The front of a driverless truck's body needs a removable cover over its drive and electronics. Heights are from the floor, and depths from the skirt's foremost line.

1. Below, it continues a skirt that ends at 238 mm, 770 mm wide, with a gently curved front and corners of 95 mm radius.
2. Above, it meets a deck at 1,219 mm, whose front is set back 32 mm.
3. Side walls start 237 mm back. The cover ends before them.
4. A fixed plate inside comes within 12 mm of the skirt's line, from 358 to 377 mm high.
5. Steel tabs with M6 threads sit on the front at 238 mm to each side, 1,192 mm high, and on both flanks at 290 and 900 mm high, 214 mm back.
6. It sees 5 to 40 °C indoors.
7. Make 200 a year. The trimming machine reaches 300 mm deep.

One shell, 978 mm high and 235 mm deep, suits vacuum forming in ABS: 200 a year wouldn't repay an injection mould of this size, and the trimmer reaches its edges. The wall is 3.3 mm. The flanks open by 3° so that the shell leaves its tool.

A sloping shoulder between 1,065 and 1,131 mm takes the front back by 32 mm to meet the deck. The middle of the front is sunk 12 to 20 mm, and the step round it stiffens the broad face. The sunk area starts at about 411 mm, because at the fixed plate's height it would touch the plate.

ABS grows more than steel. Over the 902 mm between the lowest and highest screws, 20 K makes 902 × 68 × 10⁻⁶ × 20 = 1.2 mm. The six holes are 11 mm for M6 screws, so the cover can shift 2.5 mm each way. A button head of 10.5 mm would slip through such a hole, so each screw needs a steel washer of 18 mm over a rubber one, 1.5 mm thick. It is tightened only until the rubber gives 0.25 mm, and set with threadlocker, so that the cover is held but can still move.

CAD program (CadQuery, mm):

```python
"""Red cover. z is the height from the floor; the front faces -y, and the skirt's foremost line is at y = -235."""

import math
import cadquery as cq

T79 = 7.94
SIDES = (-1, 1)
FRONT_Y, FRONT_R, FRONT_ARC, CORNER_R, HALF = -235, 2000, 8, 95, 385
WALL_Y = 2
COVER_Z, COVER_TOP, COVER_WALL, COVER_HALF, COVER_DRAFT = 240, 1218, 3.3, 380, 3
SHOULDER_Z, BAND_Z, SET_BACK, CREASE_R = 1065, 1131, 32, 9
SUNK_Z, SUNK_HALF, SUNK_R, SUNK_DEPTH, SUNK_TILT = 428, (178, 224), 50, 11, 0.012
COVER_SCREW, COVER_SIDE_Z, TAB = (238, 1192), (290, 900), 44
COVER_SIDE_Y = WALL_Y - TAB / 2 - (COVER_WALL + T79) * math.sin(math.radians(COVER_DRAFT))
COVER_HOLE = 11


def sin(a):
    return math.sin(math.radians(a))


def cos(a):
    return math.cos(math.radians(a))


def polar(r, a):
    return cq.Vector(r * cos(a), r * sin(a))


def facing(at, way):
    """An upright plane through a point in plan; its y is the height."""
    return cq.Plane(origin=(at.x, at.y, 0), xDir=polar(1, way + 90), normal=polar(1, way))


def arc_wall(x, y=FRONT_Y):
    """The body's curved front at x."""
    way = math.degrees(math.asin(x / FRONT_R)) - 90
    return facing(cq.Vector(0, y + FRONT_R) + polar(FRONT_R, way), way)


def plan_points(inset=0, y=FRONT_Y, half=HALF, draft=0):
    """The right half of the plan: end of the front arc, end of the flat, centre of the corner, end of the corner."""
    flat = (half - FRONT_R * sin(FRONT_ARC) - CORNER_R * (cos(draft) - sin(FRONT_ARC))) / cos(FRONT_ARC)
    a = cq.Vector(0, y + FRONT_R) + polar(FRONT_R - inset, FRONT_ARC - 90)
    b = a + polar(flat, FRONT_ARC)
    centre = b + polar(CORNER_R - inset, FRONT_ARC + 90)
    return a, b, centre, centre + polar(CORNER_R - inset, -draft)


def cover_side(side):
    end = plan_points(half=COVER_HALF, draft=COVER_DRAFT)[3]
    at = end + polar((COVER_SIDE_Y - end.y) / cos(COVER_DRAFT), 90 - COVER_DRAFT)
    return facing(cq.Vector(side * at.x, at.y), side * (90 - COVER_DRAFT) - 90)


def plan(z, inset, back, y=FRONT_Y, half=HALF, draft=0):
    """The plan's closed edge at a height, from the rear left round the front to the rear right."""
    a, b, centre, c = plan_points(inset, y, half, draft)
    mid, end = centre + polar(CORNER_R - inset, -45), c + polar((back - c.y) / cos(draft), 90 - draft)
    la, lb, lmid, lc, lend = [cq.Vector(-p.x, p.y) for p in (a, b, mid, c, end)]
    return (
        cq.Workplane("XY", origin=(0, 0, z))
        .moveTo(lend.x, lend.y)
        .lineTo(lc.x, lc.y)
        .threePointArc(lmid, lb)
        .lineTo(la.x, la.y)
        .threePointArc((0, y + inset), a)
        .lineTo(b.x, b.y)
        .threePointArc(mid, c)
        .lineTo(end.x, end.y)
        .close()
        .val()
    )


def sunk_outline(grow):
    low, high = SUNK_HALF
    right = [(low + grow, SUNK_Z - grow), (high + grow, 1200)]
    points = right + [(-x, z) for x, z in reversed(right)]
    return cq.Sketch().polygon(points + points[:1]).vertices("<Y").fillet(SUNK_R + grow)


def cover_form(wall=0, past=0):
    """All that the red cover encloses, from its outer face or from a wall further in; it runs past its edges by so much."""
    sink_by = wall * math.tan(math.atan2(SET_BACK, BAND_Z - SHOULDER_Z) / 2)
    levels = [(COVER_Z - past, 0), (SHOULDER_Z - sink_by, 0), (BAND_Z - sink_by, SET_BACK), (COVER_TOP + past, SET_BACK)]

    floor = cq.Face.makeFromWires(plan(300, wall, 300, y=FRONT_Y + SUNK_DEPTH))
    sunk = (
        cq.Workplane("XZ", origin=(0, FRONT_Y - 15, 0))
        .placeSketch(
            sunk_outline(32 + wall * 1.34),
            sunk_outline(wall * 1.34 - 28).moved(cq.Location((0, 0, -60))),
        )
        .loft(ruled=True)
        .cut(cq.Solid.extrudeLinear(floor, cq.Vector(0, SUNK_TILT, 1) * 1000))
    )

    sections = [plan(z, wall, past, y=FRONT_Y + back, half=COVER_HALF, draft=COVER_DRAFT) for z, back in levels]
    # the back is one flat face, so that the creases' fillets run out cleanly on it
    body = cq.Workplane(obj=cq.Solid.makeLoft(sections, True)).clean()
    for (z, _), r in zip(levels[1:3], (CREASE_R - wall, CREASE_R + wall)):
        body = (
            body.edges()
            .filter(lambda e: abs(e.startPoint().z - z) + abs(e.endPoint().z - z) < 0.01 and e.Center().y < past - 1)
            .fillet(r)
            .clean()
        )
    body = body.cut(sunk)
    return body.edges().filter(near_sunk).filter(lambda e: creased(body, e)).fillet(5).clean()


def near_sunk(edge):
    mid = edge.positionAt(0.5)
    return abs(mid.x) < 262 and SUNK_Z - 40 < mid.z < BAND_Z - 11 and mid.y < FRONT_Y + 80


def creased(body, edge):
    mid = edge.positionAt(0.5)
    a, b = [f.normalAt(mid) for f in body.faces().vals() if any(edge.isSame(e) for e in f.Edges())]
    return math.degrees(a.getAngle(b)) > 3


def cover_screw_planes():
    top = [(arc_wall(s * COVER_SCREW[0], FRONT_Y + SET_BACK), COVER_SCREW[1]) for s in SIDES]
    return top + [(cover_side(s), z) for s in SIDES for z in COVER_SIDE_Z]


result = cover_form().cut(cover_form(COVER_WALL, 20))
for plane, z in cover_screw_planes():
    result = result.cut(
        cq.Workplane(plane).center(0, z).circle(COVER_HOLE / 2).extrude(COVER_WALL + 1, both=True)
    )
```
